Top cover of a pool-floor robot; it also carries the lifting handle and the pump unit. Datum: pool floor z = 0, robot's centre, nose toward −y.

- Stands on the tray's rim at z = 58: smooth outline 337 × 395 mm, y −198 to 197, with a tongue 2.7 mm high and 2 mm inside it.
- Rim and tongue are notched in the middle of each end and side, measured from the outline: 54 mm wide and up to 3.3 mm deep at nose and tail, 35 mm wide and 4.7 mm deep at the sides.
- Must hold under tray lips at nose and tail (edge 0.8 mm inside the outline, underside z = 44.2 there and rising inward at 10°) and release by hand below 45 N each.
- Keeps the filter's rim down; its top is at z = 68.5.
- The outlet cover stands over a central opening of 87 × 345 mm, screwed at (±51.5, −78, 134), (±55, 0, 143), (±54, 78, 146.5).
- Handle feet stand at z = 126, with screws at (±90.5, 60) and (±128.5, 84).
- The pump unit hangs from (±108, ±30), z = 112.
- Lift: 140 N at the handle.
- Sun and chlorinated water; 30,000 a year.

This piece sits in the sun and has to spring, so I mould it in ASA, with a wall of 3.5 mm. The tool parts at the tray's rim, and slides under it form the tops of the hooks, so the two latches can be part of the shell.

Each latch is a tab 50 mm wide, freed by 1.2 mm slits and tapering from 2 mm at its root to 1.4 mm. The hooks reach 1.6 mm under the lip. Bending that far over 21.5 mm strains the root by 1.5 × 2 × 1.6 / 21.5² = 1%, and takes about 34 N. The hook faces are raked 10°, so that the tray's weight pulls them in. Two plain tabs at the sides, flared at their ends, lead the shell on to the tray.

Twenty thin ribs reach down to the filter's rim. Four hollow bosses take the pump unit's screws, and two pockets with their floors at z = 126 take the handle's feet, so that the handle pulls on the shell's full wall.

The part in build123d (millimetres):

```python
"""Shell."""

import functools
import math
from itertools import accumulate
from build123d import *

WALL = 3.5  # shell, outlet cover and tray
SEAM = 58  # where the shell meets the tray
LEAN = 0.07  # the side wall leans in by this much a millimetre
PLAN = [(0, -198), (30, -198), (60, -197.3), (86, -194.5), (108, -187), (126, -173.5), (140, -156), (150, -136), (157, -114), (161.5, -88), (164.5, -55),
        (167, -15), (168.3, 30), (168, 72), (166.5, 108), (161.5, 140), (149, 164), (131, 181), (110, 191), (86, 195), (58, 196.6), (28, 197), (0, 197)]
CROWN_HALF = 180
CROWN = [(-204, 59.5, 17), (-191, 75.3, 18), (-177, 90.3, 18), (-161, 104.5, 16.5), (-142, 117.5, 15.5), (-120, 127.3, 15.5), (-97, 134.3, 16), (-72, 139.3, 16.3),
         (-44, 143, 16.7), (-12, 146, 17.5), (22, 148.4, 19), (58, 150.4, 21.3), (96, 150.6, 24), (134, 147.5, 27), (170, 141, 30), (204, 132, 33)]
SCOOP = [(-192, (42, 98), (47, 81), (92, 84), (101, 88)), (-176, (43.5, 104), (52, 86.5), (99, 90), (109, 95)), (-160, (45.5, 110), (60, 92), (105.5, 97), (117, 102.5)),
         (-142, (48, 118), (70, 98), (110, 104.5), (125, 110.3)), (-122, (52, 126), (79, 104.5), (111.5, 111), (132, 118.3)),
         (-98, (55, 133), (85, 112), (110, 116.7), (137, 124.9)), (-68, (59, 138.5), (87, 120), (106, 122.3), (140, 130.1)),
         (-32, (63, 142.3), (86, 127), (102, 127.5), (142, 133.7)), (5, (65, 145.3), (84, 132), (99, 131.5), (143.5, 135.8)),
         (42, (66, 147.2), (83, 135), (97, 134), (144, 136.7)), (82, (65, 148), (82, 136), (97, 134.5), (143, 136.3)),
         (124, (61, 146), (80, 134), (97, 132), (141, 132.6)), (166, (56, 140), (76, 128), (95, 125), (138, 124.5))]
TAIL_Y, TAIL_Z, TAIL_FALL, TAIL_DROOP = 130, 140, 0.58, 18  # the slope behind the handle
SHOULDER_R, SCOOP_R = 2.5, 3
LAP_H = 3
LAP_IN = 1.8
HATCH = [(26.7, -167.3), (43.4, -104), (43.4, 104), (24.7, 177.7)]  # the opening under the outlet cover, here called the spine
HOLD_RIBS = [(0, 198, 35), (0, 194.5, 85), (45, 212, -33.5), (90, 158, -110), (90, 166, -35), (90, 168, 35), (90, 166.5, 105), (135, 222, 23.5), (180, 195, -85), (180, 197, -35)]
SIDES = {"nose": (0, 198), "tail": (180, 197), "left": (90, 167.5), "right": (270, 167.5)}  # heading from the nose, and reach of the wall
LATCHES = ("nose", "tail")
TAB_W = 50
TAB_END = 41
TAB_R = 5
SLIT = 1.2
SLIT_TOP = 65.5
TAB_T = (2, 1.4)
HOOKS, HOOK_W, HOOK_RIB = (-16.5, 16.5), 8, 2.8
HOOK_IN = 2.4
HOOK_Z, HOOK_RAKE = 44, 10  # hook and lip are raked, so that the tray's weight draws them together
GUIDES = ("left", "right")
GUIDE_W, GUIDE_NOTCH, GUIDE_T, GUIDE_IN, GUIDE_KNEE, GUIDE_END, GUIDE_FLARE, GUIDE_PLAY = 30, 35, 2.5, 1.9, 44, 33, 2.3, 0.3
SPINE_SCREWS = [(s * x, y, z) for x, y, z in ((51.5, -78, 134), (55, 0, 143), (54, 78, 146.5)) for s in (-1, 1)]
FOOT = [(81.4, 41.7), (146.2, 82.5), (133.5, 103), (78.5, 69)]  # plan of a foot
FOOT_R, FOOT_Z, FOOT_PLAY = 6, 126, 0.4
HANDLE_SCREWS = [(s * x, y) for x, y in ((90.5, 60), (128.5, 84)) for s in (-1, 1)]
ROOF_Z = 61
DECK_Z = ROOF_Z + WALL  # the filter's seat
FILTER_H = 4
FILTER_TOP = DECK_Z + FILTER_H
POSTS = [(sx * 108, sy * 30) for sx in (-1, 1) for sy in (-1, 1)]
POST_Z = 112
POST_BOSS = 8.5
TAPPING = {2.9: (5.5, 2.4, 2.3, 3.2, 6.5), 3.5: (6.6, 2.9, 2.8, 3.9, 7.5), 3.9: (7.4, 3.2, 3.1, 4.3, 8.5)}
ACROSS = [k / 5 for k in range(-5, 6)]


def slope(degrees):
    return math.tan(math.radians(degrees))


def post(x, y, z0, z1, d, draft=0.6):
    """A round boss or core pin that is d across at z0 and widens toward z1 by its draft."""
    plane = Plane((x, y, z0), x_dir=(1, 0, 0), z_dir=(0, 0, z1 - z0))
    if not draft:
        return Solid.make_cylinder(d / 2, abs(z1 - z0), plane)
    return Solid.make_cone(d / 2, d / 2 + abs(z1 - z0) * slope(draft), abs(z1 - z0), plane)


def rib(a, b, z0, z1, t, draft=0.6):
    """A straight rib from a to b that is t thick at z0 and thickens toward z1."""
    run, grow = Vector(*b) - Vector(*a), abs(z1 - z0) * slope(draft)
    plane = Plane((*a, z0), x_dir=run, z_dir=(0, 0, z1 - z0))
    return Solid.make_wedge(run.length, abs(z1 - z0), t, -grow, -grow, run.length + grow, t + grow).moved(plane.location * Location((0, t / 2, 0), (90, 0, 0)))


def rounded(points, radius, grow=0.0):
    """The face of a convex outline that runs anticlockwise, grown all round, with round corners."""
    points, moved = [Vector(*p) for p in points], []
    for before, point, after in zip(points[-1:] + points, points, points[1:] + points[:1]):
        a, b = (Vector(w.Y, -w.X).normalized() for w in (point - before, after - point))
        moved.append(point + (a + b) * (grow / (1 + a.dot(b))))
    face = Face(Wire.make_polygon(moved))
    return face.fillet_2d(max(radius + grow, 0.5), face.vertices())


def drafted(points, radius, grow, z0, z1, draft):
    """Such an outline from z0 to z1, widening on the way by its draft."""
    wide, narrow = (z1, z0) if draft > 0 else (z0, z1)
    more = abs(z1 - z0) * slope(draft)
    face = rounded(points, max(radius, 0.5 - grow - min(more, 0)), grow + max(more, 0)).moved(Location((0, 0, wide)))
    return Solid.extrude_taper(face if narrow > wide else -face, (0, 0, narrow - wide), abs(draft))


def sweep_x(profile, x0, x1):
    """A profile of (distance toward the nose, height), drawn from x0 to x1."""
    return Solid.extrude(Face(Wire.make_polygon([(x0, -r, z) for r, z in profile])), (x1 - x0, 0, 0))


def turned(shape, heading):
    return shape.rotate(Axis.Z, heading)


def both_sides(shape):
    return [shape, shape.mirror(Plane.YZ)]


def ring(half, z, side=0.0, nose=None, tail=None):
    """A closed outline at height z through the points of its +x half, drawn in by so much at the sides, the nose and the tail."""
    points = [Vector(x, y, z) for x, y in half] + [Vector(-x, y, z) for x, y in half[-2:0:-1]]
    first = len(half) - 5
    points, moved = points[first:] + points[:first], []
    for before, point, after in zip(points[-1:] + points, points, points[1:] + points[:1]):
        way = (point - before).normalized() + (after - point).normalized()
        out = Vector(way.Y, -way.X).normalized()
        end = nose if out.Y < 0 else tail
        moved.append(point - out * (side * out.X ** 2 + (side if end is None else end) * out.Y ** 2))
    run = [0, *accumulate((b - a).length for a, b in zip(points, points[1:] + points[:1]))]
    step, curve = 4, Edge.make_spline(moved, periodic=True, parameters=run).geom_adaptor()  # so many points to a patch of the wall
    return Wire([Edge.make_spline((moved * 2)[k:k + step + 1], [Vector(curve.DN(run[j], 1)) for j in (k, k + step)], parameters=run[k:k + step + 1], scale=False)
                 for k in range(0, len(moved), step)])


def band(z0, in0, z1, in1, half=PLAN):
    """The plan between two heights, drawn in by so much at each."""
    return Solid.make_loft([ring(half, z0, in0), ring(half, z1, in1)], ruled=True)


def opened(body, z):
    """A body's faces without its level face at height z, and the outline of that one."""
    level = next(f for f in body.faces().filter_by(GeomType.PLANE) if all(abs(v.Z - z) < 1e-3 for v in f.vertices()))
    return [f for f in body.faces() if not f.is_same(level)], level.outer_wire()


def knit(faces, *rims):
    """The solid that these faces enclose; each rim is the outer and the inner outline of a level face that joins them."""
    return Solid(Shell([*faces, *(Face(outer, [inner]) for outer, inner in rims)]))


def through(points):
    return Edge.make_spline(points, parameters=list(range(len(points))))


def guided(points):
    return Edge.make_bspline(points, [0] * 3 + list(range(len(points) - 2)) + [len(points) - 3] * 3, 3)


def skin(grid, sink, level, curve=through):
    """The solid between a level and the surface through rows of points, lowered by a wall of thickness sink."""
    if len(grid) > 2:
        ys = [row[0].Y for row in grid]
        columns = [Edge.make_spline(list(column), parameters=ys).geom_adaptor() for column in zip(*grid)]
        grid = [[Vector(column.Value(ys[0] + (ys[-1] - ys[0]) * k / 24)) for column in columns] for k in range(25)]
    sections = []
    for i, row in enumerate(grid):
        points = []
        for j, point in enumerate(row):
            across = row[min(j + 1, len(row) - 1)] - row[max(j - 1, 0)]
            along = grid[min(i + 1, len(grid) - 1)][j] - grid[max(i - 1, 0)][j]
            points.append(point - Vector(0, 0, sink / max(abs(across.cross(along).normalized().Z), 0.5)))
        corners = [points[-1], Vector(points[-1].X, points[-1].Y, level), Vector(points[0].X, points[0].Y, level), points[0]]
        sections.append(Wire([curve(points), *(Edge.make_line(a, b) for a, b in zip(corners, corners[1:]))]))
    return Solid.make_loft(sections)


def tail_slope(y0, z0, fall, droop, half, sink):
    """All that lies above a slope which falls toward the tail and droops to both sides."""
    return skin([[Vector(half * u, y, z0 - fall * (y - y0) - droop * u * u) for u in ACROSS] for y in (y0 - 60, y0 + 85)], sink, 260)


def scoop(sink):
    grid = []
    for y, hump, trough, crease, edge in SCOOP:
        hump, trough, crease, edge = (Vector(x, y, z) for x, z in (hump, trough, crease, edge))
        facet = (edge - crease).normalized()
        grid.append([hump + (hump - trough).normalized() * 14, hump, trough, Vector(crease.X - 9, y, trough.Z), crease - facet * 1.5, crease + facet * 1.5,
                     crease + facet * 5, edge, edge + facet * 14, edge + facet * 45])
    return skin(grid, sink, 220, guided)


@functools.cache
def crown(sink):
    return skin([[Vector(CROWN_HALF * u, y, z - fall * u * u) for u in ACROSS] for y, z, fall in CROWN], sink, 0)


def top_edges(body, low):
    """The edges along the top of a body's side wall."""
    sides = [f for f in body.faces() if f.geom_type != GeomType.PLANE and any(v.Z < low + 1 for v in f.vertices())]
    return [e for side in sides for e in side.edges() if all(v.Z > low + 1 for v in e.vertices())]


@functools.cache
def shell_body(sink, low):
    """The shell's outer body above the height low, or the room that lies sink inside it."""
    high = 175
    with BuildPart() as body:
        add(band(low, sink + LEAN * (low - SEAM), high, sink + LEAN * (high - SEAM)))
        add(crown(sink), mode=Mode.INTERSECT)
        add(tail_slope(TAIL_Y, TAIL_Z, TAIL_FALL, TAIL_DROOP, CROWN_HALF + 5, sink), mode=Mode.SUBTRACT)
        if not sink:
            fillet(top_edges(body, low), SHOULDER_R)
        add(both_sides(scoop(sink)), mode=Mode.SUBTRACT)
        if not sink:
            fillet(body.edges(Select.LAST).sort_by(SortBy.LENGTH)[-2:], SCOOP_R)
    return body.part


def hatch(grow=0.0):
    return drafted(HATCH + [(-x, y) for x, y in HATCH[::-1]], 6, grow, 80, 180, 0.6)


def upright(z0, in0, z1, in1):
    """The side faces of the plan between two heights, and their lower and upper outlines."""
    body = band(z0, in0, z1, in1)
    return [f for f in body.faces() if f.geom_type != GeomType.PLANE], opened(body, z0)[1], opened(body, z1)[1]


def tab_r(name, z):
    """How far out a latch's inner face lies at height z."""
    root, tip = TAB_T
    return SIDES[name][1] + LEAN * (SEAM - z) - tip - (root - tip) * (z - TAB_END) / (SLIT_TOP - TAB_END)


def catch_z(name, r):
    """How high a hook's raked face lies, so far out."""
    return HOOK_Z - (r - SIDES[name][1] + HOOK_IN) * slope(HOOK_RAKE)


def guide_face(name, depth):
    """Points down a side tab, so deep under its outer face."""
    r = SIDES[name][1] - GUIDE_IN - depth
    return [(r, SEAM), (r + 0.2, GUIDE_KNEE), (r + GUIDE_FLARE, GUIDE_END)]


def tab_outline(name, width, end):
    """A tab's outline, drawn through the shell's wall."""
    heading, reach = SIDES[name]
    half = width / 2
    face = Face(Wire.make_polygon([(-half + 1, 0, end), (half - 1, 0, end), (half, 0, SEAM), (0, 0, SEAM + 2), (-half, 0, SEAM)]))
    face = face.fillet_2d(TAB_R, face.vertices().sort_by(Axis.Z)[:2])
    return turned(Solid.extrude(face.moved(Location((0, 8 - reach, 0))), (0, -18, 0)), heading)


def hook_ribs(name):
    """A latch's hooks: each is a pair of ribs."""
    heading, reach = SIDES[name]
    tip, root = reach - HOOK_IN, tab_r(name, TAB_END) + 0.3
    profile = [(root, catch_z(name, root)), (tip, HOOK_Z), (tip, HOOK_Z - 0.5), (root, TAB_END + 0.3)]
    places = [at + side * (HOOK_W - HOOK_RIB) / 2 for at in HOOKS for side in (-1, 1)]
    return [turned(sweep_x(profile, x - HOOK_RIB / 2, x + HOOK_RIB / 2), heading) for x in places]


def guide(name):
    """A side tab, with a small lug under the shell's edge."""
    heading, reach = SIDES[name]
    inner, half = reach - GUIDE_IN - GUIDE_T, GUIDE_NOTCH / 2 - GUIDE_PLAY
    with BuildPart() as tab:
        add(turned(sweep_x(guide_face(name, 0) + guide_face(name, GUIDE_T)[::-1], -half, half), heading))
        add(tab_outline(name, GUIDE_W, GUIDE_END + 0.1), mode=Mode.INTERSECT)
        add(turned(sweep_x([(inner, SEAM), (reach - 0.9, SEAM), (reach - 3.5, SEAM + 28), (inner - 0.3, SEAM + 28)], -half, half), heading))  # its root shuts the tray's notch
        with BuildSketch(Plane.XZ.rotated((0, 0, heading)).offset(reach - GUIDE_IN - 0.5)):
            Polygon((-5, SEAM), (-2, SEAM - 5), (2, SEAM - 5), (5, SEAM), align=None)
        extrude(amount=1.4)
    return tab.part


_, _, pilot, clear, _ = TAPPING[3.9]
low, lap_top = 30, SEAM + LAP_H
with BuildPart() as room:
    add(shell_body(WALL, lap_top))
    add([*[post(x, y, z - WALL, 170, 12.5, 2) for x, y, z in SPINE_SCREWS], *[post(x, y, POST_Z, 150, POST_BOSS) - post(x, y, POST_Z, 150, pilot + 0.1, -0.55) for x, y in POSTS],
         *both_sides(drafted(FOOT, FOOT_R, WALL, FOOT_Z - WALL, 160, 1)),
         *[turned(rib((s * at, 14 - reach), (s * at, -reach - 8), FILTER_TOP, 150, 1.3, 0.55), s * heading) for heading, reach, at in HOLD_RIBS for s in (-1, 1)]], mode=Mode.SUBTRACT)
outside, _ = opened(shell_body(0, SEAM), SEAM)
skirt, hem, _ = upright(low, LEAN * (low - SEAM), SEAM, 0)
inside, mouth = opened(room.part, lap_top)
lap, lap_hem, lap_step = upright(low, LAP_IN + LEAN * (low - SEAM), lap_top, LAP_IN + LEAN * LAP_H)
with BuildPart() as below:
    with Locations((0, 0, SEAM)):
        Box(400, 460, 50, align=(Align.CENTER, Align.CENTER, Align.MAX))
    add([tab_outline(name, TAB_W, TAB_END) for name in LATCHES], mode=Mode.SUBTRACT)
roots, slits = [], []
for name in LATCHES:  # a tab fills the lap, and is slit free and thinned so that it springs
    heading, reach = SIDES[name]
    half, back = (TAB_W + SLIT) / 2, lambda z: (tab_r(name, z), z)
    roots.append(turned(sweep_x([(reach - 3, SEAM), (reach - 1, SEAM), (reach - 1, lap_top + 1), (reach - 3, lap_top + 1)], -half, half), heading))
    relief = [back(TAB_END - 1), back(SEAM), (reach - HOOK_IN, SEAM), back(SLIT_TOP - 0.4), (reach - 7, SLIT_TOP + 2.3), (reach - 7, TAB_END - 1)]
    slits.append(turned(sweep_x(relief, -half, half), heading))
    slits += [turned(rib((x, 6 - reach), (x, -6 - reach), SLIT_TOP, SEAM, SLIT - 2 * (SLIT_TOP - SEAM) * slope(0.6)), heading) for x in (half, -half)]
with BuildPart() as shell:
    add(knit(outside + skirt + inside + lap, (hem, lap_hem), (lap_step, mouth)))
    add(roots)
    add([below.part, *slits], mode=Mode.SUBTRACT)
    add([*[hook for name in LATCHES for hook in hook_ribs(name)], *map(guide, GUIDES)])
    add([hatch(), *both_sides(drafted(FOOT, FOOT_R, FOOT_PLAY, FOOT_Z, 160, 1)),
         *[post(x, y, z, 170, TAPPING[3.5][4] + 0.3, 0) for x, y, z in SPINE_SCREWS]], mode=Mode.SUBTRACT)
    add([*[post(x, y, z - WALL, z, TAPPING[3.5][3], 0) for x, y, z in SPINE_SCREWS], *[post(x, y, FOOT_Z - WALL, FOOT_Z, clear, 0) for x, y in HANDLE_SCREWS]], mode=Mode.SUBTRACT)

result = shell.part
```
